- Closes the left-hand bay of a glass lifter against rain and knocks; 200 a year.
- Datum: hub centre; x right, y up, depth from the glass. Front face at depth 145.
- Outer side: tray wall at x -348.1, M4 nuts at y 0 and ±110. Hub side: tabs at x -156.9, M4 threads at y ±172. All at depth 131.
- Above and below, 4 mm foam tape (top at depth 119.5) follows the line (-222, ±275), (-245, ±275), (-294, ±230). From there the tray's wall runs on to (-348, ±177).
- Neighbouring covers fill the area beyond y ±192.5 as far as x -221.5.
- Gauge: 62 mm case at (-282, 150); its ring has three M3 screws on a 75 mm circle.
- Control pan: 108 x 46 mm opening at (-276, -161).
- Service opening: 32 x 104 mm at (-235, -58), with a plate on six 3 mm rivets at (±23, ±22) and (0, ±59) from its centre.

This is a shallow box with many openings, so I cut it by laser from 1.9 mm 5052 sheet and fold it. The alloy bends without cracking, and under powder it stands the weather.

Six edges are folded back: the hub side, the outer side, the two cut corners and the short runs above and below. The flanges are 27 mm deep and end at depth 118, which presses them 1.5 mm into the 4 mm tape where it runs beneath them; along the cut corners, 1.4 mm of their 1.9 mm thickness stands on it. The edges toward the neighbouring covers stay flat and leave a 0.5 mm seam. Folding leaves the four corners between folded edges open: slots about 1.5 mm wide inside and 3 mm outside run the flanges' full depth and widen to 6 mm at the bends, and unwelded, the upper two let rain into the bay. So each is TIG-welded shut with filler rod over a copper backing bar, and ground flush inside and out, before the powder.

The five screws enter from the sides through 5 mm holes, which give an M4 screw 0.5 mm each way for the spread of folded and welded parts. The gauge hole is 64 mm, 1 mm clear all round. The rivet holes are cut to 3.3 mm, because powder narrows them.

The flanges stand 0.5 mm clear of the tray's wall and the tabs. With no gap, 0.1 mm of powder on each face makes them overlap by 0.2 mm on either side. The 0.5 mm takes up that powder, and leaves 0.3 mm at each for the spread.

CAD program (CadQuery, mm):

```python
"""Battery cover. The origin lies in its front face, in line with the hub centre: z 0 is depth 145, and z points away from the glass."""

import math
import cadquery as cq

CORNERS = [(1, 1), (-1, 1), (-1, -1), (1, -1)]  # upper right, upper left, lower left, lower right
SIDES = (1, -1)
SHEET = 1.9
CLINCH_HOLE = 4.2  # M3
HOUSING_X, HOUSING_Y, CUT_X, CUT_Y = 350.5, 275, 245.74, 178.22  # the outer side and the cut corners clear the tray's wall by 0.5
RECESS_X = 154.5  # clears the tabs by 0.5
RECESS_Y = 192
SEAM_X = 222
COVER_FACE, COVER_FLANGE, COVER_SCREW_DEPTH = 145, 27, 131
WALL_SCREW_Y = 110
TAB_Y = 172
GAUGE_X = 282
GAUGE_Y = 150
GAUGE_D = 62
RING_CIRCLE = 75
RING_SCREWS = [(RING_CIRCLE / 2 * math.sin(math.radians(a)), RING_CIRCLE / 2 * math.cos(math.radians(a))) for a in (0, 120, 240)]
PANEL_X = -276
PANEL_Y = -161
PANEL = (108, 46)
BLANK_X = -235
BLANK_Y = -58
BLANK_CUT = (32, 104)
RIVET_HOLE = 3.3  # as cut; the powder leaves 3.1
BLANK_RIVETS = [(a * 23, b * 22) for a, b in CORNERS] + [(0, s * 59) for s in SIDES]


def flange_section(point, along):
    """The section of a bend and its flange, at a point of the flat's edge; the flat lies to the left of along."""
    bend, middle = 2 * SHEET, math.sqrt(0.5)
    return (
        cq.Workplane(cq.Plane(origin=point, xDir=(along.y, -along.x, 0), normal=-along))
        .moveTo(0, 0)
        .threePointArc((bend * middle, bend * (middle - 1)), (bend, -bend))
        .lineTo(bend, -COVER_FLANGE)
        .lineTo(SHEET, -COVER_FLANGE)
        .lineTo(SHEET, -bend)
        .threePointArc((SHEET * middle, SHEET * middle - bend), (0, -SHEET))
        .close()
    )


def pan(flat, folded):
    """A pan of SHEET: the corners of its flat anticlockwise, and the numbers of the edges that are folded. Corners between folded edges are welded shut."""
    count = len(flat)
    body = cq.Workplane("XY").polyline(flat).close().extrude(-SHEET)
    points = [cq.Vector(x, y, 0) for x, y in flat]
    edges = [points[(k + 1) % count] - points[k] for k in range(count)]
    for k in folded:
        along = edges[k].normalized()
        body = body.union(flange_section(points[k], along).extrude(-edges[k].Length))
        following = (k + 1) % count
        if following in folded:
            turn = math.degrees(edges[k].getAngle(edges[following]))
            body = body.union(flange_section(points[following], along).revolve(turn, (0, 0), (0, 1)))
    return body


# the flat ends where the bends begin
bend = 2 * SHEET
slope = math.atan2(HOUSING_Y - CUT_Y, HOUSING_X - CUT_X)
upper = [
    (-RECESS_X - bend, RECESS_Y),
    (-SEAM_X, RECESS_Y),
    (-SEAM_X, HOUSING_Y - bend),
    (-CUT_X + bend * math.tan(slope / 2), HOUSING_Y - bend),
    (-HOUSING_X + bend, CUT_Y - bend * math.tan(math.pi / 4 - slope / 2)),
]
cover = pan(upper + [(x, -y) for x, y in reversed(upper)], (2, 3, 4, 5, 6, 9))

# gauge and its ring
gauge = cq.Workplane("XY", origin=(-GAUGE_X, GAUGE_Y, 0))
cover = cover.cut(gauge.circle(GAUGE_D / 2 + 1).extrude(-SHEET))
cover = cover.cut(gauge.pushPoints(RING_SCREWS).circle(CLINCH_HOLE / 2).extrude(-SHEET))

# screws through the flanges
for x, ys in ((-HOUSING_X, (-WALL_SCREW_Y, 0, WALL_SCREW_Y)), (-RECESS_X - SHEET, (-TAB_Y, TAB_Y))):
    screws = (
        cq.Workplane("YZ", origin=(x, 0, COVER_SCREW_DEPTH - COVER_FACE))
        .pushPoints([(y, 0) for y in ys])
        .circle(5 / 2)
        .extrude(SHEET)
    )
    cover = cover.cut(screws)

# panel and blank
cover = cover.cut(cq.Workplane("XY", origin=(PANEL_X, PANEL_Y, 0)).rect(*PANEL).extrude(-SHEET))
blank = cq.Workplane("XY", origin=(BLANK_X, BLANK_Y, 0))
cover = cover.cut(blank.rect(*BLANK_CUT).extrude(-SHEET))
cover = cover.cut(blank.pushPoints(BLANK_RIVETS).circle(RIVET_HOLE / 2).extrude(-SHEET))

result = cover
```
